This housing joins a welding robot's lower arm to its rolling forearm. Millimetres from the elbow axis: x forward, y left, z up. The roll axis runs along x at y 0, z 170.
- Elbow reducer: flange 133 on y −40, pilot 113 × 22, sixteen M5 on 123. Its motor sits on y 0: pilot 70, four M6 on 90. A 47 × 7 shaft seal lies between.
- Roll gear: case 110, seat x 156, eight M4 on 100.
- Forearm bearing: 116 outside, back at x 212; clamp ring with eight M4 on 125.
- Roll motor plate: x 141, centre y 102; M5 at y ±20, z ±37. Belt behind it, rear cover on x 68.
- Cable cap: y −74, centre x 134, z 166; four M4 at radius 48.
- Left side, y 21: feeder bracket, two M6; outlet plate, 58 across.
- Two 16 mm stop pins, radius 86; M10 lifting eye; earth screw.
- Peaks: 612 N·m at the elbow, 96 in roll. Forearm overhang 115 N·m at rest. IP56. 1,000 yearly.

Two drives at right angles, a belt room and a cable way have to share one light, sealed body. I cast it in A356 round a single core, heat treat it to T6 and mill the seats. At 1,000 a year that pays for patterns.

One 16 mm wall carries the elbow reducer on one side and its motor on the other, with the shaft seal inside it. The motor's M6 holes end blind, so grease can't creep out along them.

The barrel is 134 across. That leaves 12 mm of wall round the gear and 9 round the forearm bearing. The gear's 110 bore stops at the bearing's seat and leaves a narrow shoulder for the outer ring. An 18 mm web behind the gear takes its M4 screws, also blind.

A lobe on the left holds the roll motor beside the barrel, so the roll axis stays open for cables. The neck below is hollow, and leads from the cable cap to the outlet plate.

CAD program (FreeCAD, mm):

```python
"""Elbow housing."""

import math
import FreeCAD as App
import Part
from FreeCAD import Vector

ELBOW_RISE = 170
J3_LIMITS = (-150, 80)
DRAFT = 1.5
STOCK = 3  # machining stock on cast faces
LEAD = 0.5  # lead-in chamfer
PIN_GRIP = 0.03  # of a stop pin, whose own m6 adds to it
CORNER = 8  # inside corner of milled pads
MARK = 5  # width of the zero marks: a gauge key drops into both notches of a joint when that stands at its zero
PITCH = {4: 0.7, 5: 0.8, 6: 1.0, 8: 1.25, 10: 1.5}
AXES = {"X": (Vector(1, 0, 0), Vector(0, 1, 0), Vector(0, 0, 1)), "Y": (Vector(0, 1, 0), Vector(1, 0, 0), Vector(0, 0, 1)), "Z": (Vector(0, 0, 1), Vector(1, 0, 0), Vector(0, 1, 0))}
CENTRE = (0, 0)


def polar(radius, angle, about=CENTRE):
    return (about[0] + radius * math.cos(math.radians(angle)), about[1] + radius * math.sin(math.radians(angle)))


def circle_of(count, diameter, start=0, about=CENTRE):
    return [polar(diameter / 2, start + 360 * k / count, about) for k in range(count)]


def grid(us, vs, about=CENTRE):
    return [(about[0] + u, about[1] + v) for u in us for v in vs]


def moved(spots, about):
    return [(about[0] + u, about[1] + v) for u, v in spots]


def point(axis, spot, level):
    """A spot is (y, z) across X, (x, z) across Y and (x, y) across Z; the level lies along the axis."""
    along, u, v = AXES[axis]
    return along * level + u * spot[0] + v * spot[1]


def tangents(rounds, inset=0):
    """An outline is a list of rounds (u, v, radius), anticlockwise, joined by tangents; a negative radius is hollow.
    Gives the start, middle and end of each arc."""
    normals = []
    for (u0, v0, r0), (u1, v1, r1) in zip(rounds, [*rounds[1:], rounds[0]]):
        normals.append(math.degrees(math.atan2(v1 - v0, u1 - u0) - math.acos((r0 - r1) / math.hypot(u1 - u0, v1 - v0))))
    arcs = []
    for k, (u, v, r) in enumerate(rounds):
        first, last = normals[k - 1], normals[k]
        sweep = (last - first) % 360 if r > 0 else -((first - last) % 360)
        arcs.append([polar(r - inset, first + sweep * share, (u, v)) for share in (0, 0.5, 1)])
    return arcs


def outline(rounds, inset=0, axis="Z", level=0):
    if len(rounds) == 1:
        circle = Part.Circle(point(axis, rounds[0], level), AXES[axis][0], rounds[0][2] - inset)
        circle.XAxis = AXES[axis][1]
        return Part.Wire([circle.toShape()])
    arcs, edges = tangents(rounds, inset), []
    for arc, following in zip(arcs, [*arcs[1:], arcs[0]]):
        edges.append(Part.Arc(*(point(axis, p, level) for p in arc)).toShape())
        edges.append(Part.LineSegment(point(axis, arc[2], level), point(axis, following[0], level)).toShape())
    return Part.Wire(edges)


def oblong(u0, u1, v0, v1, radius):
    return [(u0 + radius, v0 + radius, radius), (u1 - radius, v0 + radius, radius), (u1 - radius, v1 - radius, radius), (u0 + radius, v1 - radius, radius)]


def prism(axis, rounds, start, end):
    return Part.Face(outline(rounds, 0, axis, start)).extrude(AXES[axis][0] * (end - start))


def rim_of(solid, axis, level):
    along = AXES[axis][0]
    rim = []
    for e in solid.Edges:
        first, last = e.FirstParameter, e.LastParameter
        if all(abs(e.valueAt(first + (last - first) * t).dot(along) - level) < 1e-3 for t in (0, 0.4, 1)):
            rim.append(e)
    return rim


def drafted(axis, rounds, start, end, edge=0, draft=DRAFT):
    """The outline drawn from start to end, narrowing by the draft, with its far edge rounded."""
    narrower = abs(end - start) * math.tan(math.radians(draft))
    solid = Part.makeLoft([outline(rounds, 0, axis, start), outline(rounds, narrower, axis, end)], True, True)
    return solid.makeFillet(edge, rim_of(solid, axis, end)) if edge else solid


def parted(axis, rounds, low, high, edges=(0, 0), parting=0):
    """The outline with draft to both sides of the parting."""
    return drafted(axis, rounds, parting, low, edges[0]).fuse(drafted(axis, rounds, parting, high, edges[1]))


def rod(axis, spot, d, start, end):
    return Part.makeCylinder(d / 2, abs(end - start), point(axis, spot, min(start, end)), AXES[axis][0])


def revolved(axis, spot, profile):
    """A body of revolution through (radius, level) points; a third number rounds that corner, which must be square."""
    corners = [point(axis, (spot[0], spot[1] + p[0]), p[1]) for p in profile]
    edges, here = [], corners[-1]
    for corner, following, p in zip(corners, [*corners[1:], corners[0]], profile):
        if len(p) > 2:
            back, onward = (here - corner).normalize() * p[2], (following - corner).normalize() * p[2]
            edges.append(Part.LineSegment(here, corner + back).toShape())
            edges.append(Part.Arc(corner + back, corner + (back + onward) * (1 - math.sqrt(0.5)), corner + onward).toShape())
            here = corner + onward
        else:
            edges.append(Part.LineSegment(here, corner).toShape())
            here = corner
    return Part.Face(Part.Wire(edges)).revolve(point(axis, spot, 0), AXES[axis][0], 360)


def barrel(spot, d, start, end):
    """A cylinder along x on the parting, whose ends have draft and reach those levels at their edges."""
    tip = d / 2 * math.tan(math.radians(DRAFT))
    # the seam is turned to +y, away from the parting
    solid = rod("X", spot, d, start - 2 * tip, end + 2 * tip).rotated(point("X", spot, 0), AXES["X"][0], -90)
    size = solid.BoundBox.DiagonalLength
    wedge = parted("Y", oblong(start - tip, end + tip, -2000, 2000, 5), -size / 2, size / 2)
    return solid.common(wedge)


class Cut:
    """A feature cut along an axis at each spot, from the level top to the level bottom.
    kind: pocket and bore (a fit) are round; pad and face are (width, height);
    recess is one hollow round all its spots, a slot if they are two;
    dowel and tap are drilled."""

    def __init__(self, kind, name, axis, spots, size, top, bottom, blind=False):
        self.kind = kind
        self.name = name
        self.axis = axis
        self.spots = spots
        self.size = size
        self.top = top
        self.bottom = bottom
        self.blind = blind

    @property
    def way(self):
        return 1 if self.top > self.bottom else -1

    @property
    def drill(self):
        return round(self.size - PITCH[self.size] + 0.001, 1) if self.kind == "tap" else self.size

    @property
    def run_out(self):
        """How far the drill goes on below a blind thread."""
        return 2 * PITCH[self.size] + 0.5 if self.kind == "tap" and self.blind else 0

    @property
    def rounds(self):
        return [(*spot, self.size / 2) for spot in self.spots]


def cutter(cut, spot):
    """The room that a feature takes out at one spot."""
    kind, size, top, bottom, way = cut.kind, cut.size, cut.top, cut.bottom, cut.way
    if kind in ("pad", "face"):
        return prism(cut.axis, oblong(spot[0] - size[0] / 2, spot[0] + size[0] / 2, spot[1] - size[1] / 2, spot[1] + size[1] / 2, CORNER), top, bottom)
    if kind == "bore":
        return revolved(cut.axis, spot, [(0, top), (size / 2 + LEAD, top), (size / 2, top - way * LEAD), (size / 2, bottom), (0, bottom)])
    if cut.blind:
        end = bottom - way * cut.run_out
        below = [(cut.drill / 2, bottom), (cut.drill / 2, end)] if cut.run_out else []
        return revolved(cut.axis, spot, [(0, top), (size / 2, top), (size / 2, bottom), *below, (0, end - way * cut.drill / 2 * math.tan(math.radians(20)))])
    return rod(cut.axis, spot, size, top, bottom)


def cutters(cut):
    return [prism(cut.axis, cut.rounds, cut.top, cut.bottom)] if cut.kind == "recess" else [cutter(cut, spot) for spot in cut.spots]


def zero_mark(joint, axis, inner, outer, angle, top, bottom, about=CENTRE):
    """A notch that points at the joint's axis, from the radius inner out to the radius outer."""
    return Cut("recess", f"{joint} zero mark", axis, [polar(radius, angle, about) for radius in (inner + MARK / 2, outer)], MARK, top, bottom)


def machine(solid, cuts):
    """Takes the features out of the solid: faces and seats first, then the holes."""
    drilled = ("tap", "dowel")
    for group in ([c for c in cuts if c.kind not in drilled], [c for c in cuts if c.kind in drilled]):
        solid = solid.cut([room for cut in group for room in cutters(cut)])
    return solid


# J3 motor
SERVO_PILOT, SERVO_PILOT_LENGTH = 70, 3
SERVO_BOLT, SERVO_BOLT_CIRCLE = 6, 90

# J3 reducer, a solid cycloidal reducer on a y axis; the levels are the link's y
REDUCER_PILOT_D = 113
MOTOR_FACE = 0
REDUCER_FLOOR = -16
REDUCER_SEAT = -40
REDUCER_BOLT, REDUCER_BOLT_CIRCLE = 5, 123
DRAIN = polar(REDUCER_PILOT_D / 2 - 10, 270)  # where old grease leaves, under the motor
INPUT_D, INPUT_SEAL = 30, (30, 47, 7)

J4_SEAT = 156
J4_CASE_D = 110
J4_CASE_BOLTS = circle_of(8, 100, 22.5)
NOSE_BEARING = (100, 116, 8)
NOSE_BEARING_BACK = 212

# J3 stops: unhardened pins, pressed into the casting, whose free ends wear a polyurethane sleeve.
# A lug meets them 2 degrees past the axis's range.
STOP_D = 16
STOP_SUNK = 34
STOP_SLEEVE = 28
STOP_RADIUS = 86  # from the joint's axis
J3_LUG_HALF = 15
# Degrees from the middle of the lug to the pin while the axis stands at the end of its range
STOP_BEYOND = round(2 + math.degrees(math.asin((J3_LUG_HALF + STOP_SLEEVE / 2) / STOP_RADIUS)), 1)

ROLL = (0, ELBOW_RISE)  # the J4 axis, seen along x
ELBOW_NECK = [(0, 0, 76), (166, 136, 36), (100, 150, 28), (44, 114, -24), (-13, 83, 19)]
NECK_RIGHT, NECK_LEFT = -38, 22
BARREL_D = 134
ELBOW_BACK = 68
ELBOW_NOSE = 215
NOSE_SCREWS = circle_of(8, 125, 22.5)
J4_CORE_D = J4_CASE_D - 2 * STOCK
CAP_CENTRE = (134, 166)
CAP_R = 57
CAP_SEAT = -74
CAP_SCREWS = [polar(48, a, CAP_CENTRE) for a in (-18, 18, 140, 285)]
ELBOW_EARTH = (150, 166)  # under the cap
TOP_EYE, TOP_EYE_SEAT = (110, 75), 222  # one of three eyes by which the robot is lifted, with its arm upright; never lift it by this one alone
J4_MOTOR, J4_PLATE_SEAT = (102, ELBOW_RISE), 141
LOBE_SIDE = 142
J4_SLOTS = ((-20, 20), (-37, 37))
J4_PLATE_SCREWS = grid(*J4_SLOTS, J4_MOTOR)
REAR_COVER = [(*ROLL, 65), (LOBE_SIDE - 16, ELBOW_RISE - 31, 16), (LOBE_SIDE - 16, ELBOW_RISE + 31, 16)]
BELT_CASE = [(*ROLL, 46), (J4_MOTOR[0] + 4, ELBOW_RISE, 27)]
REAR_SCREWS = [*(polar(60, a, ROLL) for a in (90, 150, 210, 270)), *grid((66,), (-47, 47), ROLL), *grid((130,), (-35, 35), ROLL)]
J3_STOPS = [polar(STOP_RADIUS, limit + way * STOP_BEYOND - 90) for limit, way in zip(J3_LIMITS[::-1], (1, -1))]
FEEDER_SCREWS, FEEDER_SEAT = [(-20, 84), (10, 76)], NECK_LEFT - 1
OUTLET, OUTLET_D = (104, 66), 58
OUTLET_SCREWS = circle_of(3, 46, 45, OUTLET)
ELBOW_CUTS = [
    Cut("pocket", "seat of the J3 flange", "Y", [CENTRE], 146, REDUCER_SEAT - STOCK - 1, REDUCER_SEAT),
    Cut("pocket", "seats of the J3 stops", "Y", J3_STOPS, STOP_SLEEVE + 2, NECK_RIGHT - 1, NECK_RIGHT + 1),
    Cut("dowel", "J3 stop pins", "Y", J3_STOPS, STOP_D - PIN_GRIP, NECK_RIGHT + 1, NECK_RIGHT + 1 + STOP_SUNK + 1, True),
    zero_mark("J3", "Y", 68, 79, 180, REDUCER_SEAT, REDUCER_SEAT + 9),
    Cut("pocket", "seat of the cap", "Y", [CAP_CENTRE], 2 * CAP_R + 6, CAP_SEAT - STOCK - 1, CAP_SEAT),
    Cut("tap", "cap screws", "Y", CAP_SCREWS, 4, CAP_SEAT, CAP_SEAT + 9, True),
    Cut("tap", "earth screw", "Y", [ELBOW_EARTH], 6, CAP_SEAT, CAP_SEAT + 8, True),
    Cut("pocket", "face of the J3 motor", "Y", [CENTRE], 110, NECK_LEFT + 1, MOTOR_FACE),
    # The seats of the reducer and of its motor on the two sides of one wall; the motor's screws end blind, short of the grease
    Cut("bore", "reducer pilot", "Y", [CENTRE], REDUCER_PILOT_D, REDUCER_SEAT, REDUCER_FLOOR),
    Cut("bore", "seat of the input seal", "Y", [CENTRE], INPUT_SEAL[1], REDUCER_FLOOR, REDUCER_FLOOR + INPUT_SEAL[2]),
    Cut("pocket", "way for the input gear", "Y", [CENTRE], INPUT_D + 6, REDUCER_FLOOR + INPUT_SEAL[2], MOTOR_FACE),
    Cut("tap", "reducer case screws", "Y", circle_of(16, REDUCER_BOLT_CIRCLE, 11.25), REDUCER_BOLT, REDUCER_SEAT, REDUCER_SEAT + 2.25 * REDUCER_BOLT + 2, True),
    Cut("bore", "motor pilot", "Y", [CENTRE], SERVO_PILOT, MOTOR_FACE, MOTOR_FACE - SERVO_PILOT_LENGTH - 1),
    Cut("tap", "motor screws", "Y", circle_of(4, SERVO_BOLT_CIRCLE, 45), SERVO_BOLT, MOTOR_FACE, REDUCER_FLOOR + SERVO_BOLT, True),
    Cut("tap", "grease outlet", "Y", [DRAIN], 8, MOTOR_FACE, REDUCER_FLOOR),
    Cut("pad", "seat of the feeder bracket", "Y", [(-22, 85)], (92, 46), NECK_LEFT + 1, FEEDER_SEAT),
    Cut("tap", "feeder bracket screws", "Y", FEEDER_SCREWS, 6, FEEDER_SEAT, FEEDER_SEAT - 14, True),
    Cut("pocket", "seat of the outlet plate", "Y", [OUTLET], OUTLET_D + 2, NECK_LEFT + 3, FEEDER_SEAT),
    Cut("tap", "outlet plate screws", "Y", OUTLET_SCREWS, 4, FEEDER_SEAT, NECK_LEFT - 11),
    Cut("pocket", "nose", "X", [ROLL], BARREL_D + 16, ELBOW_NOSE + STOCK + 3, ELBOW_NOSE),
    Cut("bore", "pilot of the nose bearing", "X", [ROLL], NOSE_BEARING[1], ELBOW_NOSE, NOSE_BEARING_BACK),
    Cut("bore", "seat of the J4 gear", "X", [ROLL], J4_CASE_D, NOSE_BEARING_BACK, J4_SEAT),
    Cut("tap", "nose ring screws", "X", moved(NOSE_SCREWS, ROLL), 4, ELBOW_NOSE, ELBOW_NOSE - 11, True),
    Cut("tap", "J4 case screws", "X", moved(J4_CASE_BOLTS, ROLL), 4, J4_SEAT, J4_SEAT - 11.5, True),
    Cut("pad", "seat of the J4 motor plate", "X", [(J4_MOTOR[0] + 5, ELBOW_RISE)], (78, 100), J4_PLATE_SEAT + STOCK + 2, J4_PLATE_SEAT),
    Cut("pocket", "way for the J4 motor's pulley", "X", [J4_MOTOR], 52, J4_PLATE_SEAT - 8, J4_PLATE_SEAT + 0.5),
    Cut("tap", "J4 motor plate screws", "X", J4_PLATE_SCREWS, 5, J4_PLATE_SEAT, J4_PLATE_SEAT - 12, True),
    Cut("face", "rear face", "X", [(38, ELBOW_RISE + 4)], (226, 143), ELBOW_BACK - STOCK - 3, ELBOW_BACK),
    Cut("tap", "rear cover screws", "X", REAR_SCREWS, 4, ELBOW_BACK, ELBOW_BACK + 9, True),
    Cut("pocket", "seat of the eye bolt", "Z", [TOP_EYE], 28, TOP_EYE_SEAT + 8, TOP_EYE_SEAT),
    Cut("tap", "eye bolt", "Z", [TOP_EYE], 10, TOP_EYE_SEAT, TOP_EYE_SEAT - 21),
]


def barrel_with_cap_boss():
    """The barrel and the boss of the cap, joined with a fillet where they meet."""
    both = barrel(ROLL, BARREL_D, ELBOW_BACK - STOCK, ELBOW_NOSE + STOCK).fuse(drafted("Y", [(*CAP_CENTRE, CAP_R + 2)], -4, CAP_SEAT - STOCK))
    # the edges round the foot of the boss, short of its rim
    foot = [e for e in both.Edges
            if e.BoundBox.XMin > CAP_CENTRE[0] - CAP_R - 5 and e.BoundBox.XMax < CAP_CENTRE[0] + CAP_R + 5 and e.BoundBox.YMin > CAP_SEAT]
    return both.makeFillet(10, foot)


def elbow_skin():
    skin = parted("Y", ELBOW_NECK, NECK_RIGHT, NECK_LEFT, (7, 7))
    # turned so that the seam of the flange falls into the zero mark
    skin = skin.fuse(drafted("Y", [(0, 0, 69)], NECK_RIGHT + 8, REDUCER_SEAT - STOCK).rotated(Vector(0, 0, 0), Vector(0, 1, 0), 180))
    skin = skin.fuse(barrel_with_cap_boss())
    skin = skin.fuse(prism("X", REAR_COVER, 50, 160).common(drafted("Y", oblong(ELBOW_BACK - STOCK - 2, J4_PLATE_SEAT + STOCK + 1, 90, 250, 4), 0, LOBE_SIDE + 1, draft=1)))
    return skin.cut([
        drafted("Y", [(0, 0, REDUCER_PILOT_D / 2 - STOCK)], REDUCER_SEAT - STOCK - 1, REDUCER_FLOOR - STOCK, 5),
        drafted("Y", [(0, 0, 52)], NECK_LEFT + 1, STOCK, 5),
    ])


def elbow_room():
    """The belt room, the cored seat of the J4 gear, the window to the cap and the cable way down the neck"""
    room = revolved("X", ROLL, [(0, 55), (54, 55), (54, 138, 6), (44, 138), (44, J4_SEAT + STOCK), (J4_CORE_D / 2, J4_SEAT + STOCK), (J4_CORE_D / 2, 225), (0, 225)])
    room = room.fuse(prism("X", BELT_CASE, 55, J4_PLATE_SEAT - 7))
    room = room.fuse(prism("Y", [(112, 164, 22)], CAP_SEAT - STOCK - 1, -30))
    room = room.fuse(prism("Y", [(*OUTLET, 29), (132, 92, 17), (108, 126, 24), (76, 76, 14)], NECK_RIGHT + 9, NECK_LEFT - 11))
    return room.fuse(rod("Y", OUTLET, 32, 0, NECK_LEFT + 1))


elbow = elbow_skin().cut(elbow_room())

result = machine(elbow, ELBOW_CUTS)
Part.show(result)
```
